This upright plate is the spine of a bench belt grinder. Coordinates are (back from its front edge, up from the bench), in mm.

- Motor, IEC B14, 25 kg, 10 Nm, at (318, 146): spigot 110, four M8 on a 130 circle at 45°.
- Belt lever: M12 pivot screw at (385, 460). The lever's 38 mm axle collar passes through at (252, 478); stop it 6° up and 12° down.
- Six 12 mm shelves, tenons 40 long centred 98 back, undersides at 50.4, 102.8, 155.2, 207.6, 260 and 312.4. Sliding 40 mm square bars fit the pockets between them.
- M10 catch screw: (38, 370).
- M6 screws: (60, 39), (330, 39), (411, 300), (170.2, 587.6), (315.1, 548.8), (106.2, 579.7), (130, 581), and the frame's earth screw, its terminal on the motor's side, at (215, 578).
- Feet: below, their tops at height 12.
- Guard, flush with the edge through (375, 12), (432, 69), (432, 438), (363, 558), (113, 625). From there a visor leans 30° forward and down.

Gritty shop; 300 a year.

Nearly everything here is a hole in one plane, so the part is a single flat plate: S235, 12 mm, laser cut, then welded to its neighbours and powder coated with the threads, the motor's spigot hole, the bar pockets and the spot under the earth terminal masked: powder would keep the spigot out and insulate the earth. Twelve millimetres gives the M12 pivot screw a thread one diameter long.

The laser does not hold a motor seat, so the 110 mm spigot hole is milled to H7. The motor screws get 9 mm clearance holes. The M6, M10 and M12 holes are drilled and tapped.

The axle collar runs in an arc slot centred on the lever's pivot. It is 42 mm wide, 2 mm clear on each side, and its ends are the lever's stops, so no separate stops are needed. Tenon slots are 40.4 x 12.4 mm, enough play to push the shelves in and still locate them for welding. But that play lets two neighbours close up by 0.4 mm, all that a bar has to spare in its 40.4 mm pocket, so the pockets are welded round a shimmed bar.

The rear edge follows the guard's corners. The front edge is cut back at 30° behind the visor.

The part in CadQuery (millimetres):

```python
"""Main plate."""

from math import atan2, cos, degrees, dist, radians, sin, tan
import cadquery as cq

PLATE = 12
SHEET = 3
BEND_R = 3
ARM = 40
ARM_PLAY = 0.4
POCKET = ARM + ARM_PLAY
POCKETS, PITCH = 5, POCKET + PLATE
ARM_Z = 292
ARM_ZS = [ARM_Z - i * PITCH for i in range(POCKETS)]
DIVIDER_ZS = [z - ARM / 2 - PLATE for z in ARM_ZS]
TOP_Z = DIVIDER_ZS[0] + PITCH + PLATE
TENON_Y, TENON_L, TENON_PLAY = 98, 40, 0.4
TRACKER_Y = 252
TRACKER_Z = 478
MOTOR_Y = 318
MOTOR_Z = 146
COLLAR_D = 38
SPIGOT_D = 110
BOLT_CIRCLE = 130
FLANGE_HOLES = [(BOLT_CIRCLE / 2 * cos(radians(a)), BOLT_CIRCLE / 2 * sin(radians(a))) for a in (45, 135, 225, 315)]
MOTOR_HOLES = [(MOTOR_Y + y, MOTOR_Z + z) for y, z in FLANGE_HOLES]
PIVOT_Y, PIVOT_Z, LEVER_SWING, LEVER_RISE, SLOT_PLAY = 385, 460, 12, 6, 2
CATCH_Y, CATCH_Z = 38, 370
ROOF_Y, ROOF_Z, ROOF_SLOPE, ROOF_L = 108, 626, 15, 264
BACK_Y, BACK_SLOPE, HEEL_Y = 432, 60, 375
FLOOR_LIFT = 6  # clear of the feet and their welds
FLOOR_Z = PLATE + FLOOR_LIFT
ROOF = cq.Location((0, ROOF_Y, ROOF_Z), (-ROOF_SLOPE, 0, 0))
RIDGE = (ROOF_Y + ROOF_L * cos(radians(ROOF_SLOPE)), ROOF_Z - ROOF_L * sin(radians(ROOF_SLOPE)))
EAVE = (BACK_Y, RIDGE[1] - (BACK_Y - RIDGE[0]) * tan(radians(BACK_SLOPE)))
BROW = (ROOF_Y + 5, ROOF_Z - 5 * tan(radians(ROOF_SLOPE)))  # top corner of main plate and guard side
LUG_HOLE = 18
LUG_HOLES = [
    *[(y, FLOOR_Z + SHEET + LUG_HOLE) for y in (60, 330)],
    (BACK_Y - SHEET - LUG_HOLE, 300),
    *[(ROOF * cq.Location((0, y, -SHEET - LUG_HOLE))).toTuple()[0][1:] for y in (70, 220)],
]
VISOR_LEAN = 30
VISOR = cq.Location((0, ROOF_Y - 4, ROOF_Z), (90 - VISOR_LEAN, 0, 0))
EAR_HOLES = [(-39, -25), (-26, -45)]  # down the visor, and behind its face
VISOR_HOLES = [(VISOR * cq.Location((0, *hole))).toTuple()[0][1:] for hole in EAR_HOLES]
FRAME_EARTH = (215, 578)


def guard_back():
    """The corners that main plate and guard side share with hood and floor."""
    heel = [(HEEL_Y, PLATE), (BACK_Y, PLATE + BACK_Y - HEEL_Y)]
    return [(*corner, BEND_R + SHEET) for corner in (*heel, EAVE, RIDGE)] + [BROW]


def swing_point(radius, angle):
    """A point around the lever's pivot."""
    return (PIVOT_Y + radius * cos(radians(angle)), PIVOT_Z + radius * sin(radians(angle)))


reach = dist((PIVOT_Y, PIVOT_Z), (TRACKER_Y, TRACKER_Z))
rest = degrees(atan2(TRACKER_Z - PIVOT_Z, TRACKER_Y - PIVOT_Y))
play = degrees(SLOT_PLAY / reach)
knee = BROW[1] - BROW[0] / tan(radians(VISOR_LEAN))

# counter-clockwise; a corner's third number is its radius
corners = [(0, PLATE), *guard_back(), (0, knee, 30)]
plate = cq.Workplane("XY").polyline([c[:2] for c in corners]).close().extrude(PLATE)
for x, y, radius in [c for c in corners if len(c) == 3]:
    plate = plate.edges(cq.selectors.NearestToPointSelector((x, y, PLATE / 2))).fillet(radius)

tenons = [(TENON_Y, z + PLATE / 2) for z in [*DIVIDER_ZS, TOP_Z - PLATE]]
plate = plate.cut(
    cq.Workplane("XY").pushPoints(tenons).rect(TENON_L + TENON_PLAY, PLATE + TENON_PLAY).extrude(PLATE)
)

start, end = rest - LEVER_RISE + play, rest + LEVER_SWING - play
middle = (start + end) / 2
inner, outer = reach - COLLAR_D / 2 - SLOT_PLAY, reach + COLLAR_D / 2 + SLOT_PLAY
slot = (
    cq.Workplane("XY")
    .moveTo(*swing_point(outer, start))
    .threePointArc(swing_point(outer, middle), swing_point(outer, end))
    .tangentArcPoint(swing_point(inner, end), relative=False)
    .threePointArc(swing_point(inner, middle), swing_point(inner, start))
    .tangentArcPoint(swing_point(outer, start), relative=False)
    .close()
    .extrude(PLATE)
)
plate = plate.cut(slot)  # its ends stop the lever

for places, diameter in [
    ([(MOTOR_Y, MOTOR_Z)], SPIGOT_D),  # IEC B14 seat, H7
    (MOTOR_HOLES, 9),
    ([(PIVOT_Y, PIVOT_Z)], 12),
    ([(CATCH_Y, CATCH_Z)], 10),
    ([*LUG_HOLES, *VISOR_HOLES, FRAME_EARTH], 6),
]:
    plate = plate.cut(cq.Workplane("XY").pushPoints(places).circle(diameter / 2).extrude(PLATE))

result = plate
```
